The blades of a robotic mower need a guard around them that also lifts the cutting unit over humps. Measure from the spindle axis and the ground, at the lowest setting. The guard hangs from a motor housing whose flat face is 58 mm up, with four M4 threads on a 71 mm circle, at 45 degrees to the direction of travel. Blade tips sweep a radius of 105 mm at 30 mm height, and their screw heads reach down to 27.2 mm. A 31 mm hub passes through the middle; four motor screws on a 38 mm circle must stay within reach, and the housing's fins, from 17 to 39 mm radius, need air. The unit rises 55 mm. Two casters sweep circles of 53 mm radius about points 103.5 mm to each side and 155 mm ahead, and a wall stands 123 mm behind. The wheels can push the rim against an obstacle with 137 N. Outdoors, wet; 20,000 a year.

The guard must reach below the screw heads, so its rim ends at 25 mm, 2.2 mm under them. The rim's first 5 mm slope outward at 45 degrees, so a hump pushes the unit up instead of stopping it.

In plan it is a rounded rectangle, 249 x 240 mm at the rim. The inner wall clears the blade tips by about 7 mm behind, 8 in front and 12 at the sides. The front corners have a radius of about 100 mm; square ones would stand inside the casters' circles.

I mould it in PBT-GF30, which is stiff and takes up little water, with a 4 mm roof. The mould parts at the widest line, just above the ramp. A groove in the rim's top thins what would be a 7.6 mm lump. The 58 mm central hole bares the motor screws and the inner half of the fins, and still leaves about 4 mm of plastic inside the guard's own screw holes.

CAD program (CadQuery, mm):

```python
"""Guard bowl."""

import math
import cadquery as cq

WALL = 4  # large mouldings
BOWL, BOWL_Z, BOWL_SCREW_R = [(121, -117, 100), (121, 116, 62)], (25, 58), 35.5
BOWL_OUTSIDE = [(BOWL_Z[0], -1.5), (30, 3.5), (32, 3.46), (32, 2.4), (29.4, 0.3), (29.4, -0.3), (33.5, -0.6), (41, -2), (50, -8), (BOWL_Z[1], -24)]
BOWL_INSIDE = [(BOWL_Z[0], -3.9), (31, -4.1), (39.5, -6), (47, -12), (BOWL_Z[1] - WALL, -25.6)]


def tan(degrees):
    return math.tan(math.radians(degrees))


def outline(corners, grow=0.0, z=0.0):
    """A closed wire through corners (x, y, radius) and their mirror images, moved outward by grow."""
    (x0, y0, r0), (x1, y1, r1) = corners
    return (
        cq.Workplane("XY", origin=(0, 0, z))
        .moveTo(r0 - x0, y0 - grow)
        .lineTo(x0 - r0, y0 - grow)
        .tangentArcPoint((x0 + grow, y0 + r0), relative=False)
        .lineTo(x1 + grow, y1 - r1)
        .tangentArcPoint((x1 - r1, y1 + grow), relative=False)
        .lineTo(r1 - x1, y1 + grow)
        .tangentArcPoint((-x1 - grow, y1 - r1), relative=False)
        .lineTo(-x0 - grow, y0 + r0)
        .tangentArcPoint((r0 - x0, y0 - grow), relative=False)
        .close()
        .val()
    )


def bowl_blank(rows):
    return cq.Workplane(obj=cq.Solid.makeLoft([outline(BOWL, grow, z) for z, grow in rows], True))


depth = WALL + 1
opening = cq.Solid.makeCone(58 / 2, 58 / 2 - depth * tan(0.6), depth, cq.Vector(0, 0, BOWL_Z[1]), cq.Vector(0, 0, -1))
screws = (
    cq.Workplane("XY", origin=(0, 0, BOWL_Z[1]))
    .polarArray(BOWL_SCREW_R, 45, 360, 4)
    .circle(4.5 / 2)
    .extrude(-depth)
)

bowl = bowl_blank(BOWL_OUTSIDE).cut(bowl_blank(BOWL_INSIDE)).cut(cq.Workplane(obj=opening)).cut(screws)

result = bowl
```
